- Purpose: keeps a claw's finger parallel while a crank swings it. Two links, one on each face of the finger, work as a pair.
- Datum: the fixed pivot on the claw's plate.
- Second pivot, on the finger: 31 mm away, equal to the crank's length.
- Both pivots are 3.96 mm shoulder screws. Play lets the finger splay, since crank and link lie about 8.5 mm apart when shut.
- The crank moves in the same plane. Its arm is 8.4 mm wide, and the centre lines come within 8.15 mm of each other.
- The opposite finger's link has its fixed pivot 10 mm away on the other side.
- Pull: up to 55 N in each link with the servo stalled.
- Quantity: 40,000 a year.

The pull is small: a bar 3 mm wide and 2.5 mm thick sees 55/7.5 = 7 MPa. Fit and clearance therefore set the shape.

The eyes are 7.4 mm across. Beside the crank's arm, 4.2 + 3.7 = 7.9 mm is used of the 8.15 mm available, so 0.25 mm is left with the claw shut. At the fixed pivots, the opposite link's eye is 2.6 mm away. Each eye keeps 1.7 mm of metal round its hole.

I blank the link from 2.5 mm 5052-H32. Both holes are pierced at one stroke, which holds their 31 mm spacing, and then reamed to 4 mm for 0.04 mm of play on the screws. The bar runs into the eyes with 3 mm fillets. The outline is symmetrical, so a link fits either way round and on either face.

CAD program (OpenSCAD, mm):

```openscad
// Guide link.

$fn = 96;

CORNER_R = 3;
CLAW_T = 2.5;
PIVOT_D = 4;  // reamed for shoulder screws: crank and link lie only 8.5 apart, so 0.1 of play at each of the four pivots (crank and link, both ends) would splay a finger by 2.7 degrees
CRANK_L = 31;
LINK_EYE_D = 7.4;
LINK_W = 3;
CRANK_PIVOTS = [[0, 0], [CRANK_L, 0]];  // the guide links' too
eps = 0.01;

module outline() {
    // fillets where the bar runs into the eyes
    offset(r = -CORNER_R) offset(delta = CORNER_R) {
        translate([0, -LINK_W / 2])
            square([CRANK_L, LINK_W]);
        for (p = CRANK_PIVOTS)
            translate(p)
                circle(d = LINK_EYE_D);
    }
}

module link() {
    difference() {
        linear_extrude(height = CLAW_T)
            outline();
        for (p = CRANK_PIVOTS)
            translate([p[0], p[1], -eps])
                cylinder(d = PIVOT_D, h = CLAW_T + 2 * eps);
    }
}

link();
```
